An air-driven hub swings both ways until its lever strikes one of two shock absorbers. z runs forward from the lever's rear face, where a retaining ring sits.
- Hub: 23 external involute teeth of module 1 and 20° pressure angle, 24.8 mm across the tips, at z = 0 to 12; a 25 mm journal from z = 25. One tooth points to +x when the lever, at mid-swing, points to -y.
- The front end, at z = 27, bears on a bearing's inner ring, 25 to 32 mm.
- A circlip ahead of z = 25 leaves 36 mm clear inside its lugs. Fixed faces outside 23.5 mm radius start at z = 21.
- Absorber axes pass 45.8 mm from the hub's axis at z = 8.5. Each has 12 mm of travel, then a solid stop, 13.5 mm past the hub's axis as measured along the absorber.
- Absorber holders start at 24 mm radius.
- Torque 26.7 N m, 7.5 J a blow.
- It must point to a scale whose long marks start at 53 mm radius, and carry a 4 x 3 mm magnet at 47 mm radius for a switch.
- 600 a year.

Spread over 12 mm of travel, 7.5 J means about 620 N at the arm, repeated at every swing. The striking faces need hard steel, and the shape is a hub with a curved arm. So it is investment cast in 42CrMo4, then faced, bored, broached and induction hardened where it strikes.

The absorber turns relative to the arm by about 16° during a blow. Each side of the arm is therefore crowned to 30 mm radius at 43 mm from the axis, so no corner digs in. The arm is 19.5 mm thick and ends 1.5 mm short of the fixed faces. Contact creeps out to 48 mm from the axis, so bending peaks at about 32 mm, with 620 × 16/460 = 22 MPa.

The hub is 44 mm across, to clear the holders. It narrows to 31 mm at the front to pass inside the circlip's lugs and reach the bearing. The tip is drawn out to a pointer at 53.5 mm radius.

CAD program (FreeCAD, mm):

```python
"""Stop lever."""

import math
import FreeCAD as App
import Part
from FreeCAD import Vector

LEAD = 0.5
PILOT_PLAY = 0.05
REAR_BEARING = (25, 47, 12, 32)
REAR_BEARING_AT = 6
TEETH = 23
MODULE = 1
TEETH_L = 12
LEVER_AT, LEVER_D, LEVER_HUB_L, LEVER_ARM_L, LEVER_NECK_D = -21, 44, 22, 19.5, 31
LEVER_L = REAR_BEARING_AT - LEVER_AT
ARM_ROOT, ARM_FILLET = (8.6, 18), 2  # half width and radius
WAIST_R, CROWN_AT, ARM_R = 37, 43, 51.5  # the crowned faces that strike the absorbers
CROWN_W, CROWN_R = 5.6, 30
POINTER = [(1.5, 52), (0.4, 53.5)]
CAST_FILLET = 0.8
LEVER_MAGNET_R, LEVER_MAGNET_D, LEVER_MAGNET_L = 47, 4, 3


def polar(r, angle):
    return Vector(r * math.sin(math.radians(angle)), r * math.cos(math.radians(angle)), 0)


TOOTH_PLAY = 0.04


def spline_outline(inner, outer, thicker=0):
    """Involute teeth of 20 degrees between two radii."""
    pitch = MODULE * TEETH / 2
    base = pitch * math.cos(math.radians(20))
    involute = lambda r: (lambda a: math.tan(a) - a)(math.acos(min(base / r, 1)))
    half = lambda r: math.degrees((math.pi * MODULE / 2 + thicker) / 2 / pitch + involute(pitch) - involute(r))
    edges = []
    for k in range(TEETH):
        mid = 90 + k * 360 / TEETH
        up, down = ([polar(r, mid + way * half(r)) for r in (inner, pitch, outer)] for way in (-1, 1))
        following = polar(inner, mid + 360 / TEETH - half(inner))
        edges += [
            Part.Arc(*up).toShape(),
            Part.Arc(up[2], polar(outer, mid), down[2]).toShape(),
            Part.Arc(*down[::-1]).toShape(),
            Part.Arc(down[0], polar(inner, mid + 180 / TEETH), following).toShape(),
        ]
    return Part.Face(Part.Wire(edges))


LEVER_BORE, LEVER_PILOT_D = MODULE * (TEETH - 2), REAR_BEARING[0] + PILOT_PLAY


def lever_arm():
    waist, crown, tip = [
        (CROWN_W - CROWN_R + math.sqrt(CROWN_R ** 2 - (r - CROWN_AT) ** 2), r)
        for r in (WAIST_R, CROWN_AT, ARM_R)
    ]
    right, left = (
        [Vector(side * w, -r, 0) for w, r in (ARM_ROOT, waist, crown, tip, *POINTER)]
        for side in (1, -1)
    )
    edges = [
        *Part.makePolygon([left[0], right[0], right[1]]).Edges,
        Part.Arc(*right[1:4]).toShape(),
        *Part.makePolygon(right[3:] + left[:2:-1]).Edges,
        Part.Arc(left[3], left[2], left[1]).toShape(),
        Part.makeLine(left[1], left[0]),
    ]
    return Part.Face(Part.Wire(edges)).extrude(Vector(0, 0, LEVER_ARM_L))


def lever_body():
    hub = Part.makeCylinder(LEVER_D / 2, LEVER_HUB_L)
    neck = Part.makeCylinder(LEVER_NECK_D / 2, LEVER_L)
    body = hub.fuse(neck).removeSplitter()
    body = body.fuse(lever_arm()).removeSplitter()

    # upright edges where the arm meets the hub
    arm_edges = [
        e for e in body.Edges
        if len(e.Vertexes) == 2
        and abs(e.BoundBox.ZLength - e.Length) < 0.01
        and abs(math.hypot(e.CenterOfMass.x, e.CenterOfMass.y) - LEVER_D / 2) < 0.01
        and e.CenterOfMass.y < -1
    ]
    body = body.makeFillet(ARM_FILLET, arm_edges)

    # foot of the neck
    neck_edges = [
        e for e in body.Edges
        if isinstance(e.Curve, Part.Circle)
        and abs(e.Curve.Radius - LEVER_NECK_D / 2) < 0.01
        and abs(e.CenterOfMass.z - LEVER_HUB_L) < 0.01
    ]
    return body.makeFillet(CAST_FILLET, neck_edges)


def lever_spline():
    return spline_outline(LEVER_BORE / 2, LEVER_PILOT_D / 2 - 0.03, TOOTH_PLAY)


lever = lever_body()
lever = lever.cut(lever_spline().extrude(Vector(0, 0, LEVER_L)))

# pilot bore with its chamfered mouth
lever = lever.cut(Part.makeCylinder(LEVER_PILOT_D / 2, LEVER_L - TEETH_L + 1, Vector(0, 0, TEETH_L)))
lever = lever.cut(Part.makeCone(LEVER_PILOT_D / 2, LEVER_PILOT_D / 2 + LEAD, LEAD, Vector(0, 0, LEVER_L - LEAD)))

# magnet pocket in the rear face
lever = lever.cut(Part.makeCylinder((LEVER_MAGNET_D + 0.1) / 2, LEVER_MAGNET_L + 0.1 + 1, Vector(0, -LEVER_MAGNET_R, -1)))

result = lever
Part.show(result)
```
